Outer shell and nest wall of a microplate carrier on a heated shaker (100 °C); 1,500 a year. Datum: platform centre, z = 0 at 10.2 mm below its top.
- Plate 127.76 x 85.48 ±0.25, at least 14 high, on a floor at z 24; clips push it left and to the front. Fingers must reach its long sides.
- Clips, 12 wide, backs at x 68.1 (y -26) and y 46.9 (x ±54).
- Metal block below: seat z 21.8, M3 screws from beneath at (-49, -52), (-12, -50.3), (28, -50.3), (-60, 54.5), (0, 54.5), (60, 54.5). A 2 mm seal on the seat needs 0.4 squeeze.
- Release lever 73 x 16.5 x 8, front right, is lifted 17° by a finger, on a 4 mm pin along y at x 4.5, z 27.5. Its 4.5 wide toe hangs to z 11 at y -58.8 and pushes a latch slide to the right; the slide's top is at z 15.5, under the lever spring.
- An M3 set screw from beneath at y -51.5 keeps the pin, and an O-ring on the pin seals its bore in the nest wall.
- Lever spring, 4.6 diameter, x 8.1 to 22.1, z 18.3.
- A lid's catches hook into the rim's short sides at y 0, z 37.
- Envelope 165 x 165. Wiped with ethanol.

The shell must stay stiff at 100 °C and combine nest, skirt and lever seat, so I mould it in PC with 2.2 mm main walls. The skirt has 2° of draft and most other faces 1°.

Ribs leave 128.4 x 86.2 mm for the plate, 0.39 mm more than the longest one. The nest wall ends at z 23.4, which squeezes the seal to 1.6 mm when the six bosses meet the block. It runs unbroken round the three clip notches, so the seal line is closed.

A 14 mm plate ends at z 38, below the 42 mm rim. Cutouts 69 mm wide go down to z 32 and expose 6 mm of it.

The lever lies in a corner recess that deepens under its right end to give a fingertip 9 mm. A window passes the toe, and a pocket holds the spring. Beyond the toe a saddle backs the pin on its left, where the lever's reaction pushes. The pin bore and two small recesses in the rim's short sides need slides in the mould.

The model, in build123d:

```python
"""Housing."""

from math import radians, tan
from build123d import *

DRAFT, SKIRT_DRAFT = 1, 2
WALL, RIM_WALL = 2.2, 1.75
BODY_L, BODY_W, BODY_R, LEDGE_Z, EDGE_R = 147, 145, 11.5, 32, 1
RIM_L, RIM_W, RIM_R, RIM_T, RIM_Z, RIM_EDGE_R = 140, 98, 7, 5, 42, 0.7
CUTOUT_L, CUTOUT_R = 69, 3  # at the ledge; its sides rise at 45 degrees
CATCH_W, CATCH_H, CATCH_DEPTH, CATCH_Z = 6.5, 3.2, 0.7, 37  # recess for a lid's catch
RECESS_X, RECESS_Y, RECESS_Z, RECESS_R = -2.5, -55.5, 23, 5
HOLLOW_X0, HOLLOW_X1, HOLLOW_Z = 31, 46, 14.5  # finger hollow under the lever
SLOT_W, SLOT_DEPTH, SLOT_R, SLOT_WALL = 14, 3.8, 0.8, 1.5  # rim notches for the clips, walled all the way down
NEST_L, NEST_W, FLOOR_Z = 128.4, 86.2, 24  # SBS nest, between the ribs
RIB_W, RIB_X, RIB_Y, RIB_REAR_X = 2, 57, 37, 41
DATUM_RIB, STOP_RIB = (11, 6), (9, 3)  # height and lead-in of the ribs that the clips press the plate against, and of those opposite
BOSSES = [(-49, -52), (-12, -50.3), (28, -50.3), (-60, 54.5), (0, 54.5), (60, 54.5)]  # none behind the finger hollow
BOSS_D = 7.5
INSERT_D = 4
PIVOT_X, PIVOT_Z = 4.5, 27.5
LEVER_T, LEVER_W = 8, 16.5
TOE_X = 3.5
TOE_T = 4.5
TOE_Y = -0.5
TOE_FLAT, TOE_GUSSET, TOE_PLAY = 7, 7, 0.9  # the flat above the crown seats the return spring
PIN_D = 4
PIN_FIT = 0.1
GROOVE_Y = -51.5
GROOVE_BOSS_Z = 19
SADDLE_Y = -66.5
SADDLE_W = 3.5
SADDLE_H = 0.8
RETURN = dict(wire=0.5, outer=4.6, active_coils=9, free_length=17, fitted_length=14)  # in a pocket under the recess
RETURN_WALL = 1.4
FLANGE_T = 6
SEAT_Z = 21.8
GASKET_T = 2
GASKET_SQUEEZE = 0.4
CLIP_RIGHT_Y, CLIP_REAR_X = -26, 54  # one on the right, two at the rear
SLOPE = tan(radians(DRAFT))
WALL_Z = SEAT_Z + GASKET_T - GASKET_SQUEEZE  # foot of the nest's wall
FLANGE_Z = SEAT_Z - FLANGE_T
LEVER_Y = -BODY_W / 2 + LEVER_W
RETURN_X0, RETURN_Y = PIVOT_X + TOE_X + TOE_FLAT * SLOPE, LEVER_Y + TOE_Y - TOE_T / 2
RETURN_X1 = RETURN_X0 + RETURN["fitted_length"]
SLOT_PLACES = [Location((RIM_L / 2 - RIM_T, CLIP_RIGHT_Y)), *(Location((x, RIM_W / 2 - RIM_T), 90) for x in (CLIP_REAR_X, -CLIP_REAR_X))]
LOW = (Align.CENTER, Align.CENTER, Align.MIN)


def drafted(length, width, radius, top, bottom, inset=0, angle=DRAFT):
    """A rounded box, sized at its top, that widens downward by the draft."""
    with BuildPart() as box:
        with BuildSketch(Plane.XY.offset(top)):
            RectangleRounded(length - 2 * inset, width - 2 * inset, radius - inset)
        extrude(amount=bottom - top, taper=-angle)
    return box.part


def cutout(grow=0):
    """The finger cutouts in the front and rear rim."""
    half, rise = CUTOUT_L / 2 + grow * tan(radians(22.5)), RIM_Z - LEDGE_Z + 3
    with BuildPart() as cut:
        with BuildSketch(Plane.XZ):
            Polygon((-half, LEDGE_Z - grow), (half, LEDGE_Z - grow), (half + rise, LEDGE_Z - grow + rise), (-half - rise, LEDGE_Z - grow + rise), align=None)
        extrude(amount=BODY_W / 2, both=True)
    return cut.part


def recess(grow=0):
    """The lever's recess and the finger hollow, round the front right corner."""
    top, right = RIM_Z, BODY_L
    with BuildPart() as cut:
        with BuildSketch(Plane.XZ) as side:
            Polygon((RECESS_X - (top - RECESS_Z) * SLOPE, top), (RECESS_X, RECESS_Z), (HOLLOW_X0, RECESS_Z), (HOLLOW_X1, HOLLOW_Z), (right, HOLLOW_Z), (right, top), align=None)
            fillet([v for v in side.vertices() if v.Y < LEDGE_Z and v.X < right], RECESS_R)
            offset(amount=grow)
        extrude(amount=BODY_W)
        split(bisect_by=Plane((0, RECESS_Y + grow, LEDGE_Z), z_dir=(0, -1, SLOPE)))
        fillet([e for e in cut.faces().sort_by(Axis.Y)[-1].edges() if e.center().Z < top - 1 and e.center().X < right - 1], EDGE_R + grow)
    return cut.part


def housing_outside():
    """The housing as a solid: skirt, rim, nest, ribs and lever recess."""
    with BuildPart() as rim:
        add(drafted(RIM_L, RIM_W, RIM_R, RIM_Z, LEDGE_Z))
        add(cutout(), mode=Mode.SUBTRACT)
        fillet([e for e in rim.edges().filter_by(Axis.Y).group_by(Axis.Z)[-1] if abs(e.center().X) < RIM_L / 2 - RIM_R], CUTOUT_R)
        fillet(rim.edges().filter_by(Axis.X).group_by(Axis.Z)[-1], RIM_EDGE_R)
    with BuildPart() as body:
        add(drafted(BODY_L, BODY_W, BODY_R, LEDGE_Z, 0, angle=SKIRT_DRAFT))
        add(recess(), mode=Mode.SUBTRACT)
        fillet(body.edges(Select.NEW) + body.edges().group_by(Axis.Z)[-1], EDGE_R)
        add(rim.part)
        ledge = body.faces().filter_by(Plane.XY).group_by(Axis.Z)[-2][0]
        fillet([e for foot in ledge.inner_wires() for e in foot.edges()], EDGE_R)
        add(drafted(RIM_L, RIM_W, RIM_R, RIM_Z, WALL_Z, RIM_T, -DRAFT), mode=Mode.SUBTRACT)
        fillet(body.edges(Select.NEW).filter_by_position(Axis.Z, LEDGE_Z - 1, RIM_Z + 1), RIM_EDGE_R)
        with Locations(*SLOT_PLACES):
            add(drafted(2 * SLOT_DEPTH, SLOT_W, SLOT_R, RIM_Z, WALL_Z, angle=-DRAFT), mode=Mode.SUBTRACT)
        # locating ribs with a lead-in, two on each wall of the nest
        for angle, across, at, (height, lead) in ((0, NEST_L, RIB_Y, STOP_RIB), (90, NEST_W, RIB_REAR_X, STOP_RIB), (180, NEST_L, RIB_Y, DATUM_RIB), (270, NEST_W, RIB_X, DATUM_RIB)):
            face, back, lean = across / 2, across / 2 + 1, SLOPE / 2
            with BuildSketch(*[Plane(Rot(Z=angle) * Pos(Y=y) * Plane.XZ.location) for y in (-at, at)]):
                Polygon((face - (FLOOR_Z - WALL_Z) * lean, WALL_Z), (back, WALL_Z), (back, FLOOR_Z + height + lead), (face + height * lean, FLOOR_Z + height), align=None)
            extrude(amount=RIB_W / 2, both=True)
        # saddle for the pivot pin, on the recess's end wall
        with BuildSketch(Plane.XY.offset(PIVOT_Z + SADDLE_H)), Locations((PIVOT_X, SADDLE_Y)):
            Rectangle(PIVOT_X - RECESS_X + 1, SADDLE_W, align=(Align.MAX, Align.CENTER))
        extrude(amount=RECESS_Z - 1 - PIVOT_Z - SADDLE_H, taper=-DRAFT)
    return body.part


def housing_room():
    """The hollow underside, with its bosses, the return spring's pocket and the lever's window."""
    ceiling, way = LEDGE_Z - WALL, TOE_T + TOE_PLAY
    with BuildPart() as slit:
        add(drafted(RIM_L, RIM_W, RIM_R, RIM_Z - RIM_WALL, WALL_Z, RIM_WALL))
        add(cutout(WALL), mode=Mode.SUBTRACT)
    with BuildPart() as room:
        add(drafted(BODY_L, BODY_W, BODY_R, ceiling, 0, WALL, SKIRT_DRAFT))
        add(recess(WALL), mode=Mode.SUBTRACT)
        fillet(room.edges(Select.NEW) + room.edges().group_by(Axis.Z)[-1], EDGE_R)
        add(slit.part)
        # the nest's wall, unbroken round the clips' notches
        add(drafted(RIM_L, RIM_W, RIM_R, RIM_Z, WALL_Z, RIM_T - RIM_WALL, -DRAFT), mode=Mode.SUBTRACT)
        with Locations(*SLOT_PLACES):
            add(drafted(2 * SLOT_DEPTH, SLOT_W, SLOT_R, RIM_Z, WALL_Z, -SLOT_WALL, -DRAFT), mode=Mode.SUBTRACT)
        # seat of the pivot pin, between the recess and the nest
        with BuildSketch(Plane.XZ.offset(RIM_W / 2 - RIM_T)) as boss:
            with Locations((PIVOT_X, LEDGE_Z)):
                Trapezoid(PIN_D + 2 * WALL, LEDGE_Z - WALL_Z, 90 - DRAFT, rotation=180, align=(Align.CENTER, Align.MIN))
            fillet(boss.vertices().group_by(Axis.Y)[0], PIN_D / 2 + EDGE_R)
        extrude(amount=-RECESS_Y - RIM_W / 2 + RIM_T, mode=Mode.SUBTRACT)
        # bosses for the block's screws and for the pin's set screw
        for places, foot, top in ((BOSSES, SEAT_Z, ceiling), ([(PIVOT_X, GROOVE_Y)], GROOVE_BOSS_Z, PIVOT_Z - 1)):
            with Locations(*[(x, y, foot) for x, y in places]):
                Cone(BOSS_D / 2, BOSS_D / 2 + (top - foot) * SLOPE, top - foot, align=LOW, mode=Mode.SUBTRACT)
                Cone(INSERT_D / 2, INSERT_D / 2 - 0.6 * (top - foot) * SLOPE, top - foot, align=LOW)
        # pocket for the return spring; the slide's arm closes it from below
        with BuildSketch(Plane.XY.offset(RECESS_Z)), Locations((RETURN_X1 + RETURN_WALL, RETURN_Y)):
            Rectangle(RETURN["fitted_length"], way + 2 * RETURN_WALL, align=(Align.MAX, Align.CENTER))
        extrude(amount=FLANGE_Z - RECESS_Z, taper=DRAFT, mode=Mode.SUBTRACT)
        with BuildSketch(Plane.XY.offset(RECESS_Z - WALL)), Locations((RETURN_X1, RETURN_Y)):
            Rectangle(RETURN["fitted_length"], way, align=(Align.MAX, Align.CENTER))
        extrude(amount=FLANGE_Z - RECESS_Z, taper=-DRAFT)
        # window for the toe, roofed by the lever
        with BuildSketch(Plane.XY.offset(RECESS_Z + WALL)), Locations((PIVOT_X + TOE_GUSSET, RETURN_Y)):
            RectangleRounded(TOE_GUSSET + LEVER_T / 2 + TOE_PLAY / 2, way - 0.2, 0.5, align=(Align.MAX, Align.CENTER))
        extrude(amount=-2.5 * WALL, taper=-DRAFT)
    return room.part


def catches():
    """The two recesses in the rim's short sides, reaching out past the skirt."""
    with BuildPart() as cut:
        with BuildSketch(Plane.YZ.offset(RIM_L / 2 + (RIM_Z - CATCH_Z) * SLOPE - CATCH_DEPTH)):
            with Locations((0, CATCH_Z)):
                RectangleRounded(CATCH_W, CATCH_H, 1)
        extrude(amount=BODY_L / 4, taper=-DRAFT)
        mirror(about=Plane.YZ)
    return cut.part


def pivot_bore():
    """The pivot pin's seat, from the nest out through the saddle."""
    with BuildPart() as cut:
        with BuildSketch(Plane.XZ.offset(NEST_W / 2)):
            with Locations((PIVOT_X, PIVOT_Z)):
                Circle((PIN_D + PIN_FIT) / 2)
        extrude(amount=BODY_W / 2)
    return cut.part


with BuildPart() as housing:
    add(housing_outside())
    add([housing_room(), catches(), pivot_bore()], mode=Mode.SUBTRACT)

result = housing.part
```
